Behind a robot's thin formed nose cover we need one bracket that holds the cover to the deck and aims three sensors through it, so that they come off with the cover and keep their aim.

x from centre, y forward, z from the ground. The cover's inner face bows across the nose; its middle is at y = 262 at z = 285 and 254 at the top. Its lower edge is at z = 204. It has an opening of 27 x 92 for the camera, whose upper end reaches into it, and one of 24 x 20 for each ground sensor. The deck's underside is z = 355, with 5.5 mm holes for M4 screws at x = ±150, y = 220.

The camera, 25 wide, 90 tall and 25 deep, stands upright with its back at y = 234, z = 285; it has two M3 threads 45 apart and a lead in the middle of its back. Two ground sensors with screw ears 30 apart must look 20 degrees down and 5 outward, their beams crossing the cover's inner face at x = ±110, z = 312. A pull on the cover can reach 240 N. 60 needed yearly.

The sensors' compound angles and the cover's double curve would be awkward to machine or fold, so I print the bracket in PA12 powder and let the shape follow both.

Its spine is a strip 330 long, 18 high and 5 thick that fits the cover's inner face and is bonded to it. That is roughly 5,900 mm² of glue, so 240 N spread evenly means 0.04 MPa. But the cover's lower edge is 142 below the strip's middle, and a pull there peels: 240 N x 142 mm = 34 N m, which can leave only through the two feet that reach back under the deck and take heat-set M4 inserts. On the 2 x 30 mm of strip in front of them it makes about 10 MPa at the edge of the glue. The strip between them can't share it: half the moment would twist its 18 x 5 section at about 140 MPa, and PA12 breaks at under 50.

So as drawn the bracket doesn't hold a pull of 240 N at the cover's lower edge. Each foot must get a leg, 30 wide and 18 thick, down the cover's inner face to z = 235. Glued over the whole 120 mm from there to the deck, the two load the glue with about 0.2 MPa, and legs and feet bend at about 11 MPa. The bond still needs a toughened structural adhesive, and the front rims of the pocket and pads, which lie on the same face, are to be glued as well. Each screw pulls on its insert with about 950 N, because the deck's edge is only 19 in front of it; a pull on a printed foot must show that the insert holds.

From the strip hangs a pocket with 4 mm walls round the camera, 1 mm clear at its sides and ends. Its back wall has two 3.4 mm holes for the screws and an 18 mm one for the lead.

Beside it, two pads are cut square to the sensors' beams, so the angles come from the print and need no setting. Each seat lies 15 mm behind the cover along the beam, with room for the lead behind, and 2.3 mm pilot holes for tapping screws.

CAD program (build123d, mm):

```python
"""Front cleat. Also the seat of the depth camera and of the front drop sensors."""

import functools
import math
from build123d import *

SIDES = (1, -1)  # right, left
PLAN_X = 236
WALL = 3
TAIL = dict(crease=190, radius=20, sag=3, rows=((20, -317, -281, -174), (190, -320, -285, -208), (377, -312, -272, -158)))
NOSE = dict(crease=210, radius=24, sag=1, rows=((20, 260, 255, 196), (170, 270, 264, 228), (377, 254, 231, 180)))
FRONT_DROP_DIP, FRONT_DROP_X, FRONT_DROP_Z, FRONT_DROP_TOE, FRONT_DROP_BACK = 20, 110, 312, 5, 15  # ground sensors: dip, x and z where the beam crosses the cover's inner face, angle outward, distance of the seat behind that face
CAMERA_Y, CAMERA_Z, CAMERA_SIZE, CAMERA_BOLTS = 234, 285, (25, 90, 25), (0, 45)  # back of the depth camera, upright in the nose
INSERT_HOLE = 5.6
INSERT_DEPTH = 10
CLEAR = {3: 3.4, 4: 4.5, 5: 5.5, 6: 6.6, 10: 11}  # clearance holes
DECK_Z = 355
CLEAT_HALF = 165
CLEAT_BOLT_X = 150
CLEAT_HIGH_Y = 220


def box(x0, x1, y0, y1, z0, z1):
    x0, x1, y0, y1, z0, z1 = *sorted((x0, x1)), *sorted((y0, y1)), *sorted((z0, z1))
    return Solid.make_box(x1 - x0, y1 - y0, z1 - z0, Plane((x0, y0, z0)))


def level(z):
    return Plane.XY.offset(z)


def across(y):
    """The upright plane at y, with coordinates x and z; it faces backward."""
    return Plane.XZ.offset(-y)


def grid(at, pitch):
    """The two or four bolts of a unit."""
    return sorted({(at[0] + s * pitch[0] / 2, at[1] + t * pitch[1] / 2) for s in SIDES for t in SIDES})


def holes(plane, points, d, depth):
    """Round holes at points of a plane, into the piece behind it."""
    with Locations(*[plane.location * Pos(*p) for p in points]):
        Cylinder(d / 2, depth, align=(Align.CENTER, Align.CENTER, Align.MAX), mode=Mode.SUBTRACT)


def row_at(end, z):
    """The row of a white end at any height, on the parabola through its three rows."""
    rows = end["rows"]
    weights = [math.prod((z - b[0]) / (a[0] - b[0]) for b in rows if b is not a) for a in rows]
    return [sum(w * r[i] for w, r in zip(weights, rows)) for i in (1, 2, 3)]


def end_plan(end, z, inset=0.0):
    """Plan of a white end: a shallow arc across, a rounded crease, and a cheek to each flank."""
    tip, crease, flank = row_at(end, z)
    way, cx = math.copysign(1, tip), end["crease"]
    with BuildSketch() as plan:
        with BuildLine():
            ThreePointArc((-cx, crease), (0, tip), (cx, crease))
            for s in SIDES:
                SagittaArc((s * cx, crease), (s * PLAN_X, flank), s * way * end["sag"])
            Polyline((PLAN_X, flank), (PLAN_X, 0), (-PLAN_X, 0), (-PLAN_X, flank))
        make_face()
        fillet([v for v in plan.vertices() if abs(abs(v.X) - cx) < 0.01], end["radius"])
        if inset:
            offset(amount=-inset)
    face = plan.face()
    return face if face.normal_at().Z > 0 else -face


def plan_wire(end, z, inset):
    return Pos(0, 0, z) * end_plan(end, z, inset).outer_wire()


@functools.cache
def hull(name, inset=0.0):
    """The solid of a white end, inset from its skin."""
    end = {"tail": TAIL, "nose": NOSE}[name]
    z0, z1 = end["rows"][0][0], end["rows"][-1][0]
    return Solid.make_loft([plan_wire(end, z0 + (z1 - z0) * k / 4, inset) for k in range(5)])


def end_circle(end, z):
    """Centre (y) and radius of the arc across a white end."""
    tip, crease, _ = row_at(end, z)
    radius = (end["crease"] ** 2 + (crease - tip) ** 2) / (2 * abs(crease - tip))
    return tip - math.copysign(radius, tip), radius


SENSOR_EARS = ((-15, 0), (15, 0))


def aimed(point, heading, dip, back):
    """The seat of a drop sensor, so far behind a point of its beam; z is the beam, which dips from a level heading."""
    beam = heading * math.cos(math.radians(dip)) - Vector(0, 0, math.sin(math.radians(dip)))
    return Plane(point - beam * back, x_dir=Vector(0, 0, 1).cross(heading), z_dir=beam)


def inside_nose(x, z):
    centre, radius = end_circle(NOSE, z)
    return Vector(x, centre + math.sqrt((radius - WALL) ** 2 - x * x), z)


FRONT_DROP_SEATS = [aimed(inside_nose(s * FRONT_DROP_X, FRONT_DROP_Z), Vector(0, 1, 0).rotate(Axis.Z, -s * FRONT_DROP_TOE), FRONT_DROP_DIP, FRONT_DROP_BACK) for s in SIDES]


def sensor_seat(seat, width, height):
    """Room behind the seat, the way of the beam, and pilot holes for the two screws."""
    with Locations(seat):
        Box(width, height, 20, align=(Align.CENTER, Align.CENTER, Align.MAX), mode=Mode.SUBTRACT)
        Box(15, 10, 25, align=(Align.CENTER, Align.CENTER, Align.MIN), mode=Mode.SUBTRACT)
    holes(seat.offset(7.5), SENSOR_EARS, 2.3, 7.5)


def cleat(z0, bolt_y, hole_top, *blocks):
    """A strip that is bonded inside a front cover, with two feet."""
    with BuildPart() as strip:
        add(box(-CLEAT_HALF, CLEAT_HALF, 150, 300, z0, z0 + 18))
        add(hull("nose", WALL + 5), mode=Mode.SUBTRACT)
        for s in SIDES:
            add(box(s * (2 * CLEAT_BOLT_X - CLEAT_HALF), s * CLEAT_HALF, bolt_y - 10, 300, z0, z0 + 18))
        for block in blocks:
            add(block)
        add(hull("nose", WALL), mode=Mode.INTERSECT)
        holes(level(hole_top), [(s * CLEAT_BOLT_X, bolt_y) for s in SIDES], INSERT_HOLE, INSERT_DEPTH)
    return strip.part


CAMERA_SCREWS, CAMERA_WALL = grid((0, CAMERA_Z), CAMERA_BOLTS), 4

half, rise = CAMERA_SIZE[0] / 2 + 1, CAMERA_SIZE[1] / 2 + 1
pocket = box(-half - CAMERA_WALL, half + CAMERA_WALL, CAMERA_Y - CAMERA_WALL, 300, CAMERA_Z - rise - CAMERA_WALL, DECK_Z - 12)
pads = [box(seat.origin.X - 24, seat.origin.X + 24, seat.origin.Y - 8, 300, FRONT_DROP_Z - 12, DECK_Z - 12) for seat in FRONT_DROP_SEATS]
with BuildPart() as strip:
    add(cleat(DECK_Z - 18, CLEAT_HIGH_Y, DECK_Z, pocket, *pads))
    add(box(-half, half, CAMERA_Y, 300, CAMERA_Z - rise, CAMERA_Z + rise), mode=Mode.SUBTRACT)
    holes(across(CAMERA_Y - CAMERA_WALL), CAMERA_SCREWS, CLEAR[3], CAMERA_WALL)
    holes(across(CAMERA_Y - CAMERA_WALL), [(0, CAMERA_Z)], 18, CAMERA_WALL)
    for seat in FRONT_DROP_SEATS:
        sensor_seat(seat, 60, 15)

result = strip.part
```
